This is the face of a humanoid picking robot: it covers the camera and gives people something to look at. It turns with the head. Datum: the turning axis, at the lower face of the neck actuator; y rearward, z up.

- Frame inside: faces at x = ±52 mm, each with M4 threads at y = ±8, z = −26. It reaches down to z = −50. The mask slides on from the front, over frame and camera.
- Camera: 42 mm square, front at y = −61, two lenses at x = ±9, z = −15. Their view must stay open, and the camera needs air.
- Neck actuator: 66 mm across, rising from z = 0. It does not turn with the head, nor does its socket, which reaches x = 40.5 from z = 42 up.
- Its carrier, 48 mm wide, passes behind it from y = 36, above z = 10. The head turns 45 degrees each way.
- Sun and rain. 20 made yearly.

A mask with facets, undercuts and screw posts would need a complicated mould, so at this number it is printed in nylon powder and painted. The wall is 3 mm, and thicker at the brow.

The shell is a long tapering face, 144 mm wide and 256 mm high, with the edges between its facets rounded. Four posts run in from the sides to the frame's faces. The screws sit in 10 mm wells, so their heads are sunk.

The visor slot is 64 mm wide. In front of the lenses it runs from z = −23 to −7, so they look through its middle. A raised brow stands above it. Two chevron slots below let air to the camera, and four 5 mm holes complete the face.

The top is cut out to a 36 mm radius, 3 mm clear of the actuator's case. It ends at z = 41, 1 mm below the socket. Behind y = 5 and above z = 5 the shell is open across its whole width, for the carrier as the head turns. At 45 degrees the carrier's corner comes to y = (36 − 24) × 0.707 = 8.5, which is 3.5 mm from the top's rear edge. An opening from y = 8 would leave only 0.5 mm, and printing and paint can use that up.

Below that opening a window in the back, 108 mm wide and down to z = −56, lets frame and camera in.

An 8 mm hole through the chin's floor lets out rain that gets in. Without it the water would stand there 27 mm deep, up to the two lower holes.

The part in build123d (millimetres):

```python
"""Head. Long red mask with a raised brow, a visor slot, chevron vents and four small holes; open behind for the neck."""

import math
from dataclasses import dataclass
from functools import cache
from build123d import *

CLEAR = {3: 3.4, 4: 4.5, 5: 5.5, 6: 6.6, 8: 9.0, 10: 11.0}
WALL = 3  # printed shells
HEAD_FRAME_X = 52
HEAD_SCREWS = ((-8, -26), (8, -26))


@dataclass(frozen=True)
class Actuator:
    """A bought hollow-shaft servo actuator: its rear face stands on z = 0, its output face at z = length, and its socket on the side toward -x."""

    name: str
    d: float
    length: float
    case_circle: float
    case_screw: int
    case_turn: float
    output_circle: float
    pilot: float
    bore: float
    rated: float
    peak: float
    speed: float


SMALL = Actuator("Small actuator", 66, 53, 54, 3, 45, 30, 16, 12, 7.7, 19, 360)
X, Y, Z = Vector(1, 0, 0), Vector(0, 1, 0), Vector(0, 0, 1)
UNDER = (Align.CENTER, Align.CENTER, Align.MAX)


def at(origin, z=Z, x=None):
    """A place with that origin and those axes."""
    return Location(Plane(origin, x_dir=x or (Y if abs(Vector(z).X) > 0.9 else X), z_dir=z))


def polar(r, degrees):
    return r * math.cos(math.radians(degrees)), r * math.sin(math.radians(degrees))


def closed(corners):
    """The face inside corners that are single points or arcs (start, middle, end), joined by lines."""
    edges = []
    for this, following in zip(corners, corners[1:] + corners[:1]):
        if len(this) > 1:
            edges.append(Edge.make_three_point_arc(*this))
        if (following[0] - this[-1]).length > 1e-6:
            edges.append(Edge.make_line(this[-1], following[0]))
    face = Face(Wire(edges))
    return face if face.normal_at().Z > 0 else -face


def outline(*corners):
    """A polygon from corners (x, y) or (x, y, radius)."""
    points, parts = [Vector(*c[:2]) for c in corners], []
    for k, (corner, p) in enumerate(zip(corners, points)):
        if len(corner) < 3:
            parts.append([p])
            continue
        a, b = (points[k - 1] - p).normalized(), (points[(k + 1) % len(points)] - p).normalized()
        half = math.radians(a.get_angle(b)) / 2
        reach, depth = corner[2] / math.tan(half), corner[2] / math.sin(half) - corner[2]
        parts.append([p + a * reach, p + (a + b).normalized() * depth, p + b * reach])
    return closed(parts)


def headings(circles):
    """The directions, in degrees, in which a band that runs anticlockwise round circles (x, y, r) leaves each of them."""
    pairs = zip(circles, circles[1:] + circles[:1])
    return [math.degrees(math.atan2(b[1] - a[1], b[0] - a[0]) + math.asin((a[2] - b[2]) / math.dist(a[:2], b[:2]))) for a, b in pairs]


def wrap(*circles):
    """The face inside that band; r = 0 is a sharp corner, and a negative r a hollow one."""
    ways, parts = headings(circles), []
    for k, (x, y, r) in enumerate(circles):
        turn = (ways[k] - ways[k - 1]) % 360 - (360 if r < 0 else 0)
        parts.append([Vector(x, y) + Vector(*polar(r, ways[k - 1] + f * turn - 90)) for f in ((0, 0.5, 1) if r else (0,))])
    return closed(parts)


def mirrored(corners):
    """A symmetric outline from the corners of its +x half."""
    return [*corners, *((-c[0], *c[1:]) for c in reversed(corners) if c[0])]


def prism(face, plane, start, end, mode=Mode.ADD):
    extrude(plane.offset(start) * face, end - start, dir=plane.z_dir, mode=mode)


def drill(places, d, depth):
    """Plain holes, against each place's z."""
    with Locations(*places):
        Cylinder(d / 2, depth, align=UNDER, mode=Mode.SUBTRACT)


@cache
def armour(corners, radius):
    """A faceted body that stands a radius beyond its corners, with every edge rounded."""
    with BuildPart() as body:
        ConvexPolyhedron(corners)
        offset(amount=radius, kind=Kind.ARC)
    return body.part


def paired(*corners):
    return tuple((side * x, y, z) for x, y, z in corners for side in (1, -1))


def shell(outside, room, seats, post=8):
    """A printed shell, with a post down to each seat and a well in it for an M4 screw."""
    add(outside)
    add(room.cut(*(seat * Solid.make_cylinder(post, 160) for seat in seats)), mode=Mode.SUBTRACT)
    drill([seat * Pos(Z=160) for seat in seats], 10, 160 - WALL)
    drill([seat * Pos(Z=WALL) for seat in seats], CLEAR[4], WALL)


def head_seats():
    return [at((side * HEAD_FRAME_X, *spot), X * side) for side in (1, -1) for spot in HEAD_SCREWS]


corners = paired((42, -36, 33), (58, -14, 33), (56, 14, 33), (36, -58, -8), (64, -24, -8), (62, 33, -8), (34, -61, -58), (64, -24, -58), (60, 38, -58),
                 (34, -28, -148), (52, -2, -148), (48, 46, -148), (30, 10, -207), (34, 42, -207))
brow = armour(paired((38, -41, 35), (34, -60, 1), (30, -40, 1)), 6)
with BuildPart() as head:
    shell(armour(corners, 8) + brow, armour(corners, 8 - WALL), head_seats())
    prism(outline((5, 60), (5, 5, 4), (60, 5), (60, 60)), Plane.YZ, -80, 80, Mode.SUBTRACT)  # clears the carrier's corner at 45 degrees
    prism(outline(*mirrored([(HEAD_FRAME_X + 2, -56, 6), (HEAD_FRAME_X + 2, 10)])), Plane.XZ, -60, -18, Mode.SUBTRACT)
    prism(wrap((0, 0, SMALL.d / 2 + 3), (SMALL.d / 2 + 3, 30, 0), (-SMALL.d / 2 - 3, 30, 0)), Plane.XY, 10, 60, Mode.SUBTRACT)
    slots = [outline(*mirrored([(32, -27, 1), (32, -12, 2), (12, -7, 6)])[:-1], (-32, -27, 1), (-12, -23), (12, -23))]
    slots += [outline(*mirrored([(0, z), (w, z - 10), (w, z - 5), (0, z + 5)])) for z, w in ((-35, 28), (-52, 25))]
    for slot in slots:
        prism(slot, Plane.XZ, 55, 80, Mode.SUBTRACT)
    drill([at((x, -80, -76), -Y) for x in (-10, 10)] + [at((x, -20, -182), -Y) for x in (-24, 24)], 5, 30)
    drill([at((0, 26, -205))], 8, 12)  # drain in the chin's floor

result = head.part
```
